Design an upright frame member that starts under a quadcopter's central plate, passes through it and rises to a rear motor plate. Lengths run from the frame's apex, heights from the central plate's underside, in mm.

- Central plate, 2 thick: slots 7 × 2.2 at 7.5 and 36.8, each with an M2 × 6 screw from above.
- Opening in that plate from 41.8 to 51.4, at least 3.4 wide. The member must be threaded through it, motor end first.
- Motor plate, 2 thick, top face at 23.25: the same slot at 106, with its screw from below.
- The motor hangs at 124 and lifts with up to 9 N; assume that this member carries it all.
- An 89 propeller turns under the outer end, about level with the central plate.
- Three 1.7 wires are tied along its side.
- Yearly need: 100.

The opening governs the shape. The member must be slim enough to swing up through it, so the limb beyond is straight and 4 mm deep. Where it crosses the plate, it fills the opening from 42.5 to about 50.4 mm, which leaves 0.7 mm at one end and 1 mm at the other.

The limb climbs at 23° and stays well above the propeller. Carrying 9 N alone, it sees 9 × 73 / 5.3 = 124 MPa just past the plate. 7075-T6 sheet, 2 mm thick, yields at about 460 MPa. It is laser-cut and anodised black.

Under the plate the depth grows to 8 mm at the second joint, where bending is greatest, and drops to 4 mm between the joints. The tabs point up at the central plate and down at the motor plate. Each joint has its nut in a window, and its screw's slot cuts 4.3 mm into the depth. That leaves 3.7 mm at the second joint and 1.47 mm at the motor plate. Without help from the plates, these see 9 × 87 / 4.6 = 170 MPa and 9 × 18 / 0.72 = 225 MPa. The latter is the member's highest bending stress, about half of yield. The limb's flat side gives the wires a straight bed.

The part in CadQuery (millimetres):

```python
"""Rear long diagonal. x runs from the apex; y is the height above the ground, where the central plate, here called the battery plate, has its underside at 28.75."""

import cadquery as cq
from math import atan2, cos, degrees, radians, tan

MOTOR_XY = 62  # half the side of the motor square
MOUNT_GAP = 38.5  # front motor seat up to rear motor seat
PLATE = 2
BRACE_DEPTH = 6  # an upright plate at a joint
WING_DEPTH = 8  # a long diagonal where it leaves the battery plate and bends most
LIMB_DEPTH = 4  # an upright plate between its joints
FOOT = 3.5  # under each front long diagonal; the craft stands on these two and on the rear standoffs' screws
FRONT_UNDER = FOOT + BRACE_DEPTH
FRONT_TOP = FRONT_UNDER + PLATE
REAR_UNDER = FRONT_TOP + MOUNT_GAP
REAR_TOP = REAR_UNDER + PLATE
PROP_LEVEL = FRONT_TOP + MOUNT_GAP / 2
DECK_TOP = PROP_LEVEL  # the battery plate
DECK_UNDER = DECK_TOP - PLATE
LONG_ANGLE = 60
MOTOR_REACH = MOTOR_XY / cos(radians(LONG_ANGLE))  # apex to motor axis
APEX_JOINT, WING_JOINT, LONG_JOINT = 7.5, 36.8, 106  # along a diagonal from its apex
PASSAGE = (41.8, 51.4)  # where a rear long diagonal dives through the battery plate
TAB_SPAN, TAB_SUNK, TAB_LEAD_IN = 6.8, 0.2, 0.4  # the tabs end under the flat plate's face, so the screw's head bears on that
NUT_NECK, NUT_WINDOW, NUT_CORNER = 1.8, (4.1, 1.8), 0.1  # takes an ISO 4032 M2 nut, which bears over its whole width
JOINT_SCREW, TIP_ROOM = 6, 0.3  # tightened to 0.25 N m
SHOULDER = 4.6  # screw axis to the end of an upright plate
RELIEF = 0.6  # radius of inside corners
M2_CLEAR = 2.2
LONG_TIP = MOTOR_REACH - 10
REAR_LIMB = ((50.8, DECK_TOP + 0.5), (100, REAR_TOP))  # lower edge of a rear long diagonal


def rounded_block(length, width, radius):
    """A block as thick as the plate, with its upright edges rounded."""
    return cq.Workplane("XY").box(length, width, PLATE).edges("|Z").fillet(radius)


def upright(corners, joints):
    """An on-edge plate. corners: (x, y, radius); joints: (along, height, turn), where turn 0 has its tabs up."""
    plate = (
        cq.Workplane("XY")
        .workplane(offset=-PLATE / 2)
        .polyline([(x, y) for x, y, _ in corners])
        .close()
        .extrude(PLATE)
    )
    for x, y, radius in corners:
        plate = plate.edges(cq.selectors.NearestToPointSelector((x, y, 0))).fillet(radius)

    tabs = rounded_block(TAB_SPAN, 2 * (PLATE - TAB_SUNK), TAB_LEAD_IN)
    # what the screw and the nut take out of an upright plate
    screw = rounded_block(M2_CLEAR, 2 * (JOINT_SCREW + TIP_ROOM), 0.4).translate((0, PLATE, 0))
    nut = rounded_block(*NUT_WINDOW, NUT_CORNER).translate((0, -NUT_NECK - NUT_WINDOW[1] / 2, 0))

    for s, z, turn in joints:
        tab, bore, window = (
            tool.rotate((0, 0, 0), (0, 0, 1), turn).translate((s, z, 0)) for tool in (tabs, screw, nut)
        )
        plate = plate.union(tab).cut(bore).cut(window)
    return plate


KEEL = DECK_UNDER - BRACE_DEPTH  # lower edge of what hangs under the battery plate
LONG_SLOPE = degrees(atan2(REAR_LIMB[1][1] - REAR_LIMB[0][1], REAR_LIMB[1][0] - REAR_LIMB[0][0]))
WING_KEEL = DECK_UNDER - WING_DEPTH
WAIST_KEEL = DECK_UNDER - LIMB_DEPTH
UNDER_DECK = [(WING_JOINT - 0.8, WING_KEEL, 6), (WING_JOINT - 10, WAIST_KEEL, 6), (APEX_JOINT + 8, WAIST_KEEL, 4), (APEX_JOINT + 3, KEEL, 4),
              (APEX_JOINT - SHOULDER, KEEL, 2), (APEX_JOINT - SHOULDER, DECK_UNDER, 0.3)]
JOINTS = [(APEX_JOINT, DECK_UNDER, 0), (WING_JOINT, DECK_UNDER, 0), (LONG_JOINT, REAR_TOP, 180)]


def long_limb(s, up=0):
    """Height of a rear long diagonal's straight limb, measured square to it from its lower edge."""
    return REAR_LIMB[0][1] + (s - REAR_LIMB[0][0]) * tan(radians(LONG_SLOPE)) + up / cos(radians(LONG_SLOPE))


horn, crest = PASSAGE[0] + 0.7, LONG_JOINT - 3

result = upright([(horn, DECK_UNDER, RELIEF), (horn, long_limb(horn, LIMB_DEPTH), 0.5), (crest, long_limb(crest, LIMB_DEPTH), 8),
                  (LONG_JOINT + 4, REAR_TOP + BRACE_DEPTH, 2.5), (LONG_TIP, REAR_TOP, 0.4), (*REAR_LIMB[1], 3), (*REAR_LIMB[0], 3),
                  (horn + 0.5, WING_KEEL, 4), *UNDER_DECK], JOINTS)
```
